- One of two uprights that carry a tilting camera on a robot car; this one holds the servo.
- Datum: the tilt axis, horizontal and square to this part.
- Servo: body 22.8 × 12.2, long side upright, passing through the part. Its output lies on the axis, 5.3 above the body's middle. The ears rest on the outer face, with M2 holes 27.8 apart.
- Base plate: top face 35.5 below the axis, 3 thick, 38 deep. It has two slots 7.25 × 3.25 at 19 pitch, with a 3.4 hole midway for an M3 × 10 screw from below.
- Worst load: 0.18 N m about the axis, when the camera jams.
- Pupils must be able to dismantle it.
- 3,000 a year, used indoors.

A jam puts 180 / 27.8 = 6.5 N on each servo screw. It also tips the plate about one end of its 34 mm foot, which puts 180 / 17 = 10.6 N on the screw in the foot's middle. Flat 3 mm acrylic carries that easily, and a laser cuts every feature in one pass.

The plate is 34 mm wide, which fits the base and leaves 10.6 mm on each side of the servo's window. The window has 0.25 mm of play all round. Separate ear holes would leave bridges only 1 mm thick beside it, so one 2.4 mm slot runs through both hole positions, and the ears cover it.

At the foot, two 7 mm tabs place the plate and keep it from sliding or twisting, but they can lift out of their slots. A T-slot between them holds an M3 nut, which with its screw takes the tipping load. The nut bears on 3 mm of acrylic. The slot is 7.8 mm deep for the 7 mm of screw that enters, and 7.3 mm of solid plate remains between it and the servo's slot.

The part in CadQuery (millimetres):

```python
"""Camera servo cheek."""

import cadquery as cq

SHEET = 3  # extruded acrylic to ISO 7823-2, 2.85 to 3.15 thick
M2_CLEAR = 2.4
M3 = 3
SLOT_PLAY = 0.25
TAB_LEAD_IN = 0.6
NUT_SLOT = (5.7, 2.6)  # takes an ISO 4032 M3 nut
NUT_WEB = 3  # acrylic between a plate's edge and its trapped nut
SCREW_REACH = 4.8
CORNER = 2
SPACER = 1.5
LOWER_DECK_Z, DECK_GAP = 15, 40
FLOOR = LOWER_DECK_Z + SHEET
UPPER_DECK_Z = FLOOR + DECK_GAP
DECK = UPPER_DECK_Z + SHEET
SERVO_L = 22.8
SERVO_W = 12.2
SERVO_HOLE_PITCH = 27.8
SERVO_MID = (SERVO_W - SERVO_L) / 2
CHEEK_W, CHEEK_TAB, CHEEK_TAB_PITCH = 34, 7, 19
CAMERA_Z = 101
CAMERA_BASE_Z = DECK + SPACER
CAMERA_DROP, CAMERA_CHEEK_TOP = CAMERA_Z - CAMERA_BASE_Z - SHEET, 18


def tab_outline(width, length):
    return cq.Workplane("XY").rect(width, length).extrude(SHEET).edges("|Z").chamfer(TAB_LEAD_IN)


def add_tabs_and_nut_slot(plate, edge, tab, pitch, web, reach, nut=NUT_SLOT):
    """Two tabs stand out of an edge; between them a T-slot leads a screw to a trapped nut."""
    x, y = edge
    one_tab = tab_outline(tab, 2 * (SHEET - SLOT_PLAY))
    return (
        plate.union(one_tab.translate((x - pitch / 2, y, 0)))
        .union(one_tab.translate((x + pitch / 2, y, 0)))
        .moveTo(x, y)
        .rect(M3 + SLOT_PLAY, 2 * reach)
        .cutBlind(SHEET)
        .moveTo(x, y + web + nut[1] / 2)
        .rect(*nut)
        .cutBlind(SHEET)
    )


width = CHEEK_W
drop = CAMERA_DROP
top = CAMERA_CHEEK_TOP
corner = CORNER

plate = (
    cq.Workplane("XY")
    .moveTo(0, (top - drop) / 2)
    .rect(width, top + drop)
    .extrude(SHEET)
    .edges("|Z")
    .edges(">Y")
    .fillet(corner)
)
plate = add_tabs_and_nut_slot(
    plate, (0, -drop), CHEEK_TAB, CHEEK_TAB_PITCH, NUT_WEB, NUT_WEB + SCREW_REACH
)
plate = (
    plate.moveTo(0, SERVO_MID)
    .rect(SERVO_W + 2 * SLOT_PLAY, SERVO_L + 2 * SLOT_PLAY)
    .cutBlind(SHEET)
    .moveTo(0, SERVO_MID)
    .slot2D(SERVO_HOLE_PITCH + M2_CLEAR, M2_CLEAR, 90)
    .cutBlind(SHEET)
)

result = plate
```
